This is the base of a robot hand, on which the finger mechanism is built. x runs forward from the wrist axis, y across. The part's upper face is the datum for height.

Standing on it:
- the hand's motor housing, M4 threads 6 mm deep at (115.5, ±29);
- two 7 mm posts with M3 threads at (157, ±31), carrying a bridge plate 35 mm up;
- two 4 mm finger pivot pins at (171, ±26.9), held here and reaching 2 mm into the bridge plate;
- a gear stud with an 8 mm foot at (166, −9.2).

The hand's cover is pulled up from below by M3 screws at (135, ±20) and (177, ±14), against bosses that will be made to suit.

At stall a pivot pin sees about 300 N sideways, shared with the bridge plate. The links must swing freely, so the pins have to stand true. The cover leaves x 100 to 186, y ±38 and 6 mm below the datum. 30 a year.

All the neighbours meet one flat face, so this is a 3 mm plate, laser-cut from 6061 and drilled. It is 78 × 70 mm with 3 mm corners. Even if one pin's 300 N all landed here, the pressure in the hole would be 300 / (4 × 3) = 25 MPa.

The pins decide the accuracy. Two plates drilled apart would tilt a pin over the 35 mm between them. So the pivot holes are drilled and reamed through both plates while they are screwed to their posts, and the two stay a marked pair. Here the holes are 3.98 mm, to grip the pins.

Housing and posts are held by countersunk screws from below, which lie flush above the cover. The cover's own four M3 screws go into threads tapped right through the plate, six turns each. The stud's hole is reamed to 8 mm for a press fit.

CAD program (FreeCAD, mm):

```python
"""Palm plate. Z is 0 at its lower face; the upper face, the datum for height, lies at Z = 3."""

import math
import FreeCAD as App
import Part
from FreeCAD import Vector

HAND_ROLL = 84
ROLL_FEET = 29
SMALL_FRONT = 21
SMALL_REAR = 42
TIGHT = 0.02
MODULE = 0.8
TEETH = 23
GEAR_BORE = 4
PIVOT_AT = 171
GEARS_AT = 166
IDLER_FOOT = 8
PALM_T = 3
PALM_X = (104, 182)
PALM_HALF = 35
HAND_POSTS = [(157, -31), (157, 31)]
PALM_SCREWS = [(135, -20), (135, 20), (177, -14), (177, 14)]
CLEAR = {3: 3.4, 4: 4.5}
SINK = 2.24
PITCH_R = MODULE * TEETH / 2
PIVOT_Y = PITCH_R + math.sqrt((2 * PITCH_R) ** 2 - (PIVOT_AT - GEARS_AT) ** 2)


def through(x, y, d):
    return Part.makeCylinder(d / 2, PALM_T + 2, Vector(x, y, -1))


def clearance(x, y, size):
    """A clearance hole, countersunk from the lower face."""
    d = CLEAR[size]
    sink = SINK * size
    cone = Part.makeCone(sink / 2, d / 2, (sink - d) / 2, Vector(x, y, 0))
    return through(x, y, d).fuse(cone)


ROLL_MIDDLE = (SMALL_FRONT + SMALL_REAR) / 2
PIVOTS = [(PIVOT_AT, s * PIVOT_Y) for s in (-1, 1)]
PALM_FEET = [clearance(HAND_ROLL + ROLL_MIDDLE, s * ROLL_FEET, 4) for s in (-1, 1)]
PALM_POSTS = [clearance(x, y, 3) for x, y in HAND_POSTS]
PALM_HOLES = PALM_FEET + PALM_POSTS + [through(x, y, 3) for x, y in PALM_SCREWS]
PALM_HOLES += [through(GEARS_AT, -PITCH_R, IDLER_FOOT)]
PALM_PIVOTS = [through(x, y, GEAR_BORE - TIGHT) for x, y in PIVOTS]


def strip(span, half, thickness):
    box = Part.makeBox(span[1] - span[0], 2 * half, thickness, Vector(span[0], -half, 0))
    corners = [e for e in box.Edges if e.BoundBox.ZLength > thickness / 2]
    return box.makeFillet(3, corners)


holes = PALM_HOLES + PALM_PIVOTS

piece = strip(PALM_X, PALM_HALF, PALM_T)
piece = piece.cut(holes)

result = piece
Part.show(result)
```
